This plate closes the top of a welded steel stand that carries a heavy robot arm. It ties the stand's frame together and hands the arm's load to it. Positions are from the plate's centre.

- Below: four mild steel rails 100 mm wide, centred 390 mm out, with a post between them at each corner. They form a square of 880 mm over their outer faces.
- Above: four mild steel pads, 200 mm square, centred at (±280, ±280), are faced in one plane once they are in place.
- Eight M24 bolts screw through the pads at (±310, ±230) and (±230, ±310). Their ends reach 25 mm below the pads' underside.
- Tilting moment in an emergency stop: 37 kN m, in any direction.
- Indoors, dusty.
- 2,000 a year.

The pads hold the threads, so this plate only has to spread load and let the bolts pass. Mild steel S235 welds readily to rails and pads, and a flat laser-cut blank needs no machining because the pads are faced later.

The moment is worst across a diagonal, where the bolts of opposite pads stand 0.764 m apart: 37 / 0.764 = 48 kN on one pad, or 24.2 kN a bolt. The nearest rail edge is 30 mm from the bolt. Over 100 mm of plate 20 mm thick that bends it to 24,200 × 30 / 6,667 = 109 MPa, without counting the pad's help.

The outline is 890 mm square, 5 mm beyond the rails all round, which leaves a ledge for the fillet weld. Corners are rounded to 10 mm. The eight holes are 28 mm, so bolts that are threaded in the pads never bind here after welding has pulled the plate a little.

The model, in CadQuery:

```python
"""Top plate."""

import cadquery as cq


def corners(x, y):
    return [(i * x, j * y) for i, j in ((1, 1), (-1, 1), (-1, -1), (1, -1))]


PLATE = 20
TOP_PLATE = 890
FOOT_HOLES = ((310, 230), (230, 310))
FOOT_BORE = 28  # clearance for M24

plate = (
    cq.Workplane("XY")
    .box(TOP_PLATE, TOP_PLATE, PLATE, centered=(True, True, False))
    .edges("|Z")
    .fillet(10)
)
holes = (
    cq.Workplane("XY")
    .pushPoints([p for hole in FOOT_HOLES for p in corners(*hole)])
    .circle(FOOT_BORE / 2)
    .extrude(PLATE)
)

result = plate.cut(holes)
```
